The bevelled corner of a cabinet carries its lamps and keys. We want one dark facing over it. Heights are from the cabinet floor's lower edge, sideways sizes from the bevel's centre line.

The bevel is 119 mm wide. Its sheet ends 375 mm up, apart from a 20 mm tab in the middle that reaches 396 mm; the gap above must be hidden. On the centre line the sheet has an M5 press nut at 34.5 mm, and the tab has one at 389.5 mm. A sloping deck limits the facing at 410 mm on the left and 398 mm on the right. Sixteen round light pins, 5 mm thick, come through on the centre line, the lowest at 177.5 mm and then every 11 mm. A keypad, 58 mm wide, is stuck on from 82.5 to 166.5 mm. Its tail enters the sheet at 132.5 mm through a grommet with a head 16 mm across and 2 mm high. Shop air, room temperature. 100 a year.

One flat, dark, smooth face with many holes suits acrylic sheet cut by laser: the cut edges come out finished and there is no tool to pay for. At 3 mm it is thicker than the grommet's head, so the keypad lies flat over it.

The strip is 119 mm wide, the full width of the bevel. At 114 mm it would leave a slit 2.5 mm wide open at each side of the gap above the sheet. Its top follows the deck about 1 mm below it.

The lamp holes are 5.6 mm. The 0.3 mm of room round each pin takes up small errors of pitch along a row 165 mm long. The tail's hole is 18 mm, to clear the grommet, and the keypad hides it.

Two M5 screws on the centre line hold the strip, at 34.5 mm and at 389.5 mm, where the tab backs it. Corners are rounded to 3 mm against chipping.

The model, in CadQuery:

```python
"""Corner strip, where it stands on the cabinet. z is 0 under the cabinet's feet, 27.5 below the floor's lower edge, from which the brief gives its heights."""

import math
import cadquery as cq

Z = cq.Vector(0, 0, 1)
CLEAR = {2: 2.4, 2.5: 2.9, 3: 3.4, 4: 4.5, 5: 5.5, 6: 6.6, 8: 9}
LENGTH = 670
CORNER = (590, 88)
PLATE = 2.5
FLOOR = 30
STRIP_WIDTH = 119  # as wide as the bevel, to hide the gap above its sheet
STRIP_THICK = 3
STRIP_SCREWS = (62, 417)
LAMPS, LAMP_LOW, LAMP_PITCH, LAMP = 16, 205, 11, 5
KEYPAD = (58, 110, 194)
DECK_X, DECK_Z, DECK_SLOPE = 206, 497, 8.8

CORNER_WAY = cq.Vector(LENGTH - CORNER[0], CORNER[1], 0).normalized()
CORNER_FACE = cq.Plane(
    origin=((LENGTH + CORNER[0]) / 2, CORNER[1] / 2, 0),
    xDir=CORNER_WAY,
    normal=CORNER_WAY.cross(Z),
)
LAMP_SPOTS = [(0, LAMP_LOW + k * LAMP_PITCH) for k in range(LAMPS)]
KEYPAD_TAIL, KEYPAD_HOLE = (0, KEYPAD[1] + 50), 12


def deck_height(x):
    return DECK_Z - (x - DECK_X) * math.tan(math.radians(DECK_SLOPE))


half_width = STRIP_WIDTH / 2
tops = [deck_height((CORNER_FACE.origin + CORNER_WAY * u).x) - 1 for u in (-half_width, half_width)]

strip = (
    cq.Workplane(CORNER_FACE)
    .polyline([
        (-half_width, FLOOR - PLATE),
        (half_width, FLOOR - PLATE),
        (half_width, tops[1]),
        (-half_width, tops[0]),
    ])
    .close()
    .extrude(STRIP_THICK)
    .edges(cq.selectors.ParallelDirSelector(CORNER_FACE.zDir))
    .fillet(3)
)

holes = (
    cq.Workplane(CORNER_FACE)
    .pushPoints(LAMP_SPOTS)
    .circle((LAMP + 0.6) / 2)
    .extrude(STRIP_THICK)
    .pushPoints([KEYPAD_TAIL])
    .circle((KEYPAD_HOLE + 6) / 2)
    .extrude(STRIP_THICK)
    .pushPoints([(0, z) for z in STRIP_SCREWS])
    .circle(CLEAR[5] / 2)
    .extrude(STRIP_THICK)
)

result = strip.cut(holes)
```
